- Steadies the overhanging firebox of a smoker against its cart.
- The cart carries a fixed horizontal pin, 20 mm in diameter, pointing squarely at a flat mild steel wall of the firebox and ending 10 mm short of it. This part sits on that wall, its axis set 1 mm above the pin's, and receives the pin.
- The body is lowered beside the pin, then slid onto it endways. Expect a millimetre of misalignment from welding.
- A threaded boss, 16 mm in diameter, is welded into the part's top, 30 mm from the wall. Its M8 screw clamps the pin from above.
- Load: a 120 N pull at the firebox lid can become 480 N across the pin.
- Hot wall, outdoors; one per smoker, 300 a year.

A short length of tube takes a round pin that arrives endways. I use stock 35 x 5 mm tube in S235, sawn square and welded to the wall by one end. Its axis lies 1 mm above the pin's, so a pin that is a millimetre low lies 2 mm off it and needs a 24 mm bore; one that is a millimetre to one side as well lies 2.24 mm off and needs 24.5 mm. The 25 mm bore takes both. In the 22 mm bore of a 30 x 4 mm tube the pin would already lie on the floor, and neither would enter. The screw then springs the pin down onto the bore's floor, 1.5 mm below its nominal place, and removes the play.

At 45 mm long it covers 35 mm of the pin, on both sides of the screw. A 16.5 mm hole through the upper wall only, 30 mm from the welded end, takes the boss with a little room for welding.

The greatest bending is at the weld. Even with the load at the open end, 480 N x 45 mm / 3,110 mm³ is 7 MPa, so the tube is chosen for its bore and for a wall that welds easily, not for strength. It is painted with the body.

CAD program (OpenSCAD, mm):

```openscad
// Stay socket. The wall is at z = 0, z runs out along the pin, and +y is up.

$fn = 96;

DRILL_GAP = 0.25;  // on the radius, in a drilled hole; the piece is welded lying against one side
BOSS_D = 16;
BOSS_HOLE = BOSS_D + 2 * DRILL_GAP;
STAY_TUBE = 35;
STAY_WALL = 5;  // leaves a 25 mm bore: the axis is 1 mm above the pin's, and the pin may be 1 mm low and 1 mm to one side
STAY_SOCKET_L = 45;
STAY_SCREW = 30;

module socket() {
    linear_extrude(STAY_SOCKET_L)
        difference() {
            circle(d = STAY_TUBE);
            circle(r = STAY_TUBE / 2 - STAY_WALL);
        }
}

module boss_hole() {
    translate([0, 0, STAY_SCREW])
        rotate([-90, 0, 0])
            cylinder(d = BOSS_HOLE, h = STAY_TUBE);
}

difference() {
    socket();
    boss_hole();
}
```
